The left wall of a control box has to carry a block with two vacuum ejectors on its outside, about 1.1 kg in all, and let four air connections through.

Datum is the column's axis for y, positive to the rear, and the underside of the box floor for height. The front cover ends at y -61. The rear cover's outer face is at y 85. The box is 201 mm high. M4 screws hold the wall to the floor and lid flanges at y -53 and 62, heights 13 and 188. Those flanges may be a little out of place after welding.

The block is fixed by two M5 screws from outside, at y -2, heights 45 and 97. Its M5 ports face the wall at y -24 and 20, heights 35 and 88, and take elbows with bodies of 10.5 mm. 40 a year, wiped wet.

Nothing here needs a bend: floor and lid already have flanges to screw to. So the wall is a flat plate, laser cut from 1.5 mm stainless 304. The block's 11 N, hanging close to the plate, is a light load for it.

It is 145.5 mm long and 201 mm high. The front edge stops 0.5 mm behind the front cover, so that cover can come off alone. The rear edge is flush with the rear cover's face.

The four wall screws have 5 mm holes for M4, which takes up the scatter of the welded flanges. The M5 screws need thread that a 1.5 mm sheet cannot give, so press nuts go into two 6.4 mm holes. The ports have 13 mm holes, through which the elbows are screwed in after the block is mounted. The plate, block and elbows can then be built on the bench and fitted as one.

The model, in FreeCAD:

```python
"""Side plate, lying flat with its outer face on z = 0: x runs to the rear from the column's axis, y runs up, and the underside of the box floor is at y = 352 (BOX_Z)."""

import FreeCAD as App
import Part
from FreeCAD import Vector

SIDES = (-1, 1)
CLINCH_HOLE = {"M4": 5.4, "M5": 6.4}


def on(block, side, a, b):
    """A spot on one side of a centred block: its point, and the way into the block."""
    k, sign = "XYZ".index(side[1]), 1 if side[0] == "+" else -1
    at, way = [a, b], [0, 0]
    at = at[:k] + [sign * block[k] / 2] + at[k:]
    way = way[:k] + [-sign] + way[k:]
    return tuple(at), tuple(way)


BOX_W = 136
BOX_BACK = 85
BOX_Z = 352
BOX_H = 201
BOX_TOP = BOX_Z + BOX_H
SKIN_T = 1.5
FLANGE_HOLE = 13
SEAM_Y, SEAM_GAP = -61, 0.5  # where the housing meets side plate and rear cover; housing and cover carry nothing, and come off with all tubes in place
COVER_FLANGE = BOX_BACK - SEAM_Y - SEAM_GAP
SIDE_SCREW_Y = ((-70, -53, 62), (-70, -53))
BOX_HOLE = 5
EJECTOR_BLOCK = (38, 92, 102)
EJECTOR_AT = (-BOX_W / 2 - EJECTOR_BLOCK[0] / 2, -2, 419)
EJECTOR_Y = 22
EJECTOR_AIR, EJECTOR_RESERVE = ([on(EJECTOR_BLOCK, "+X", s * EJECTOR_Y, z) for s in SIDES] for z in (-32, 21))
EJECTOR_SCREWS = [on(EJECTOR_BLOCK, "-X", 0, z) for z in (-22, 30)]
EJECTOR_WALL_HOLE = 13
BOX_SCREW_Z = (BOX_Z + FLANGE_HOLE, BOX_TOP - FLANGE_HOLE)
SIDE_PLATE_HOLES = [(y, z, BOX_HOLE) for y in SIDE_SCREW_Y[0][1:] for z in BOX_SCREW_Z] + [
    (EJECTOR_AT[1] + at[1], EJECTOR_AT[2] + at[2], d) for spots, d in ((EJECTOR_AIR + EJECTOR_RESERVE, EJECTOR_WALL_HOLE), (EJECTOR_SCREWS, CLINCH_HOLE["M5"])) for at, _ in spots]


def plate(outline, thickness, holes=()):
    """A flat plate with round holes (x, y, diameter)."""
    flat = outline.extrude(Vector(0, 0, thickness))
    for x, y, d in holes:
        flat = flat.cut(Part.makeCylinder(d / 2, thickness + 2, Vector(x, y, -1)))
    return flat


outline = Part.makePlane(COVER_FLANGE, BOX_H, Vector(SEAM_Y + SEAM_GAP, BOX_Z, 0))

result = plate(outline, SKIN_T, SIDE_PLATE_HOLES)
Part.show(result)
```
